This bracket joins a folding rotor arm to the side rail of a spraying drone. We need 100,000 a year.

Datum: the middle of the seat on the rail, z parallel to the fold axis, x away from the rail.

- Rail face: its normal leans 5° from x toward −z. The rail runs 19° from y toward −z. Four M6 screws sit at ±30 mm along it and ±14 mm across.
- Cables pass at the datum, in a grommet for a 26.5 mm hole.
- Fold axis at x 25.9, y 26.3: a 10 mm bolt in bushes of 12 mm outside diameter. The arm's knuckle is 61.6 mm high, with a 1 mm shim at each end.
- Lock lever: a 6 mm pin at x 8.6, y −56.1. The lever's fork is 23 mm wide inside, and holds a rubber washer 1.5 mm thick, squeezed by a fifth, on each side of the bracket's ear.
- The open arm points 32° from x toward −y. Its stop face, 42 mm out, meets an M5 screw with a 5 mm head and 1 mm washer, 24.5 mm beside the arm's axis toward −y, at z 8.5.
- An 8 mm sensor lies along x at y −8, z −23.
- A landing leg's bracket hangs under the rail, which is 60 mm high: on the +z side at the front arm, and on the −z side at the rear one, where this bracket is turned over. Its gusset reaches almost to the plane of the rail's face. At the front its round socket stands 12 to 16 mm past that plane, from z 40 on.
- Load: 440 N along z, 760 mm from the fold axis.
- Rain, fertiliser and pesticide.

The lift reaches the bracket as a couple on two lugs. With their middles 71 mm apart, each lug takes 440 × 760 / 71 = 4.7 kN. The slanted seat, the fork, the lever's ear and the stop belong in one piece, and at this volume die-cast A380 gives them together. The die opens along x, so walls and ribs are drafted that way.

The fork is milled to 64 mm, which leaves 0.4 mm for the knuckle and its shims. The lugs are 7 mm thick at the bolt, and their bores are reamed in line so that the bolt doesn't bind. A band of ribs 48 mm wide runs from the lugs to the two screws behind the pivot. Those screws sit on 7.5 mm of metal; the other two sit on the 6 mm plate. Small cores where ribs and lugs meet keep thick lumps, and so pores, out of the casting. The stop screw has its own rib, cut square to the arm.

CAD program (CadQuery, mm):

```python
"""Hinge bracket right. It is drawn as the left-hand one, with z reversed, and mirrored at the end."""

from math import cos, radians, sin, tan
import cadquery as cq

XY = cq.Plane.named("XY")
YZ = cq.Plane.named("YZ")
BOTH = (1, -1)
FRAME_SLOPE = 12
CORNER_SCREWS = [(i * 30, j * 14) for i in BOTH for j in BOTH]
SWEEP = 32
HINGE_LEAN = 7
HINGE_CANT = 5
HINGE_TURN = FRAME_SLOPE + HINGE_LEAN
PIVOT = (8, 36)
LEVER_PIN = (37, -43)
ROOT_FACE = 42
LUG_T = 7.2
LEVER_EAR = 20.5
STOP_AT, STOP_SEAT = (-24.5, -8.5), ROOT_FACE - 6  # the stop screw is tight on a washer, picked so that the lever takes 90 N
PIVOT_BUSH = 12
PLATE_T = 6
RIB_SEAT = 7.5
FORK = 32
SENSOR_AT = (-8, 23)


def outline(corners, inset=0.0, z=0.0, on=XY):
    """A closed wire through counterclockwise corners (x, y) or (x, y, radius), moved inward by inset."""
    points = [cq.Vector(c[0], c[1], 0) for c in corners]
    runs = []
    for k, corner in enumerate(corners):
        come = (points[k] - points[k - 1]).normalized()
        go = (points[(k + 1) % len(points)] - points[k]).normalized()
        tip = points[k] + cq.Vector(0, 0, 1).cross(come + go) * (inset / (1 + come.dot(go)))
        if len(corner) == 2:
            runs.append([tip])
            continue
        r, half = corner[2] - inset, come.getAngle(go) / 2
        runs.append([tip - come * (r * tan(half)), tip + (go - come).normalized() * (r * (1 / cos(half) - 1)), tip + go * (r * tan(half))])
    path = cq.Workplane(on).workplane(offset=z).moveTo(runs[0][0].x, runs[0][0].y)
    for k, run in enumerate(runs):
        if k > 0:
            path = path.lineTo(run[0].x, run[0].y)
        if len(run) == 3:
            path = path.threePointArc((run[1].x, run[1].y), (run[2].x, run[2].y))
    return path.close()


def rect(w, h, r=0, at=(0, 0)):
    return [(at[0] + i * w / 2, at[1] + j * h / 2, r)[:3 if r else 2] for i, j in ((1, 1), (-1, 1), (-1, -1), (1, -1))]


def turned(corner, angle):
    c, s = cos(radians(angle)), sin(radians(angle))
    return (corner[0] * c - corner[1] * s, corner[0] * s + corner[1] * c)


def pad(corners, z0, z1, draft=0, on=XY):
    """An outline drawn from z0 to z1; it has its size at z0 and narrows by the draft."""
    start = outline(corners, 0, z0, on)
    if not draft:
        return start.extrude(z1 - z0)
    end = outline(corners, abs(z1 - z0) * tan(radians(draft)), z1, on)
    return cq.Workplane(obj=cq.Solid.makeLoft([start.val(), end.val()], True))


def rod(d, z0, z1, at=((0, 0),), draft=1, on=XY):
    """Round tapered cores, d across at z0."""
    far = d / 2 - (z1 - z0) * tan(radians(draft))
    cone = cq.Solid.makeCone(d / 2, far, z1 - z0, cq.Vector(0, 0, z0), cq.Vector(0, 0, 1))
    return cq.Workplane(on).pushPoints(at).eachpoint(lambda loc: cone.moved(loc), True)


TAP_PITCH = {3: 0.5, 4: 0.7, 5: 0.8, 6: 1.0}


def holes(d, depth, spots, z, on=XY, way=-1, tap=0):
    """Drilled holes that start at height z of the plane; tap is the depth of their thread."""
    r = (d - TAP_PITCH[d] if tap else d) / 2
    thread = [(d / 2, tap), (r, tap)] if tap else []
    profile = [(0, -1), (d / 2, -1), *thread, (r, depth), (0, depth + 0.6 * r)]
    drill = cq.Workplane("XZ").polyline([(x, z + way * t) for x, t in profile]).close().revolve(360, (0, 0), (0, 1)).val()
    return cq.Workplane(on).pushPoints(spots).eachpoint(lambda loc: drill.moved(loc), True)


# as the hinge bracket sees it
RAIL_FACE = cq.Plane(cq.Location((0, 0, 0), (0, 1, 0), -HINGE_CANT) * cq.Location((0, 0, 0), (1, 0, 0), HINGE_TURN) * YZ.location)
STOP_FACE = cq.Plane(cq.Location((0, 0, 0), (0, 0, 1), -SWEEP) * YZ.location)
BRACKET_PIVOT, BRACKET_PIN = turned(PIVOT, -SWEEP), turned(LEVER_PIN, -SWEEP)
HINGE_GROMMET = 7.4
PLATE_W, PLATE_EDGE, RIBS_W, RIB_SLOT = 103, 58, 48, 47.8
RIB_SCREWS = CORNER_SCREWS[:2]
LUG = [(-6, -64), (22, -63, 6), (63, -3, 6), (38, 37, 12), (16, PLATE_EDGE + 0.2, 3), (-6, PLATE_EDGE + 0.8)]
LUG_TAPER = [(-70, -41), (32, -41), (PLATE_EDGE + 2, -35), (PLATE_EDGE + 2, 35), (32, 41), (-70, 41)]
FORK_FLOOR, BOLT_SEAT, BOLT_SPOT = 15, FORK + LUG_T - 0.2, 18
BRACKET_POCKETS = [rect(3.5, 21.4, 1.5, (19.5, -19.6)), rect(6.5, 18.4, 1, (33.7, -21.1)), rect(12, 8, 1.5, (22, 11.5)), rect(8, 23, 1.5, (37, 19.2)),
                   rect(5.5, 24, 2, (RIB_SLOT, -18.3)), rect(5.5, 30, 2, (RIB_SLOT, 15))]
RIB_CORES = [(y, 34.5) for y in (-41.4, 14.5, 31.5, 41)] + [(y, -34.5) for y in (-41.4, 13.5, 27, 40)] + [(21.5, 0), (23, 35.6), (53, 32), (53, -32), (-41, -9.3)]
BRACKET_HOLES = [holes(PIVOT_BUSH, 83, [BRACKET_PIVOT], 40), *(holes(8, 11, [BRACKET_PIN], i * 40, way=-i) for i in BOTH),
                 holes(5.97, 55, [BRACKET_PIN], 40), holes(5, 12, [STOP_AT], STOP_SEAT, STOP_FACE, tap=10.5)]
SEAT_HOLES = [holes(6.6, RIB_SEAT + 1, CORNER_SCREWS, 0, RAIL_FACE, 1), holes(8.1, 12, [SENSOR_AT], -3, YZ, 1)]

bracket = pad(rect(PLATE_W, 2 * FORK + 8, at=(PLATE_EDGE - PLATE_W / 2, 0)), -6, 30, 1, YZ)
bracket = bracket.cut(pad(rect(300, 300), PLATE_T, 60, on=RAIL_FACE))

# Deep ribs join the lugs behind the pivot, and lead their pull of 4.7 kN to the screws
for size, at in (((RIBS_W, 2 * FORK + 6), (PLATE_EDGE - 0.2 - RIBS_W / 2, 0)), ((7.5, 26), (-41.4, 22)), ((9.5, 23), (-40.4, -23.5))):
    bracket = bracket.union(pad(rect(*size, at=at), -6, FORK_FLOOR - 0.2, 1, YZ))
bracket = bracket.cut(rod(12.6, RIB_SEAT, 20, RIB_SCREWS, -6.5, RAIL_FACE))
bracket = bracket.cut(rod(32.4, HINGE_GROMMET, 20, draft=-3, on=YZ))
for pocket in BRACKET_POCKETS:
    bracket = bracket.cut(pad(pocket, PLATE_T + 0.5, FORK_FLOOR, -2, YZ))

# Rib for the stop screw, which the lever draws the arm's root against
rib = pad([(-45, STOP_AT[1] - 4.9), (-30, STOP_AT[1] - 4.9, 2), (-30, STOP_AT[1] + 4.9, 2), (-40, STOP_AT[1] + 4.9), (-40, 9.5), (-45, 9.5)], -6, 30, 1, YZ)
bracket = bracket.union(rib.cut(pad([turned(c, -SWEEP) for c in rect(60, 200, at=(STOP_SEAT + 30, 0))], -50, 50)))

# Lugs and the lever's ear
for i in BOTH:
    lug = pad(LUG, 0, i * 50).intersect(pad(rect(200, LUG_T + 2.4, at=(0, i * (FORK + LUG_T / 2 - 0.4))), -6, 70, 1, YZ))
    bracket = bracket.union(lug)
x, y = BRACKET_PIN
ear = pad([(-6, y - 7.4), (x + 7, y - 7, 7), (x + 7, -43), (-6, -43)], -20, 20)
bracket = bracket.union(ear.intersect(pad(rect(200, LEVER_EAR + 0.5), -6, 30, 1, YZ)))
bracket = bracket.intersect(pad(LUG_TAPER, -6, 70, 1, YZ))  # the lugs thin toward the outer rib, which clears the leg bracket
bracket = bracket.cut(rod(4.6, -4, 10.5, RIB_CORES, 2.5, YZ))  # cores where ribs and lugs meet
bracket = bracket.cut(pad(rect(30, 5.6, at=(-60.6, 0)), 3.5, 30, -2, YZ))
bracket = bracket.cut(pad(rect(300, 300), 0, -30, on=RAIL_FACE))
bracket = bracket.cut(rod(26, -6, 20, draft=-2, on=YZ))

for i in BOTH:
    bracket = bracket.cut(pad(rect(200, 16, at=(0, i * (FORK - 8))), FORK_FLOOR, 80, on=YZ))
    spot = cq.Workplane("XY").workplane(offset=i * BOLT_SEAT).moveTo(*BRACKET_PIVOT).circle(BOLT_SPOT / 2).extrude(i * (50 - BOLT_SEAT))
    bracket = bracket.cut(spot)
for drilled in BRACKET_HOLES + SEAT_HOLES:
    bracket = bracket.cut(drilled)

result = bracket.mirror("XY")
```
